The operator starts the power feed with a small lever on the machine's front, swinging it 45 degrees between two stops. Hub and knob are settled; the piece that joins them is yours.

From the pivot's axis, the hub's rim is at 44 mm. There it has a radial M10 hole with 16 mm of usable thread. The knob is a bought one with an M10 thread 16 mm deep, and the hand's push acts 23 mm above its foot. Moving the lever takes 2.7 N m, and the operator shouldn't need more than 20 N. Now and then someone will pull against the stop with 150 N.

Hands are oily and gloves are worn. The yearly need is 120.

The effort sets the length. For 2.7 N m at 20 N the hand must be 2.7 / 20 = 0.135 m from the pivot. Less 44 mm for the hub and 23 mm for the knob, 68 mm of rod stay in view. With 16 mm screwed in at each end, it is 100 mm long.

It is a plain 10 mm bar, so both M10 threads are cut straight onto it and no shoulder has to be turned. Both ends are the same, and it can't be fitted the wrong way round. A 0.6 mm chamfer starts each thread.

The weakest place is the thread's core at the hub's rim, 91 mm from the hand. A pull of 150 N gives 150 x 91 / 53 = 257 MPa there, which C45 bears without bending for good; in normal use it is 34 MPa.

The part in CadQuery (millimetres):

```python
"""Lever rod, along z from its end in the hub; the pivot's axis crosses at z = -28."""

import cadquery as cq

result = cq.Workplane("XY").circle(10 / 2).extrude(100).faces("<Z or >Z").chamfer(0.6)
```
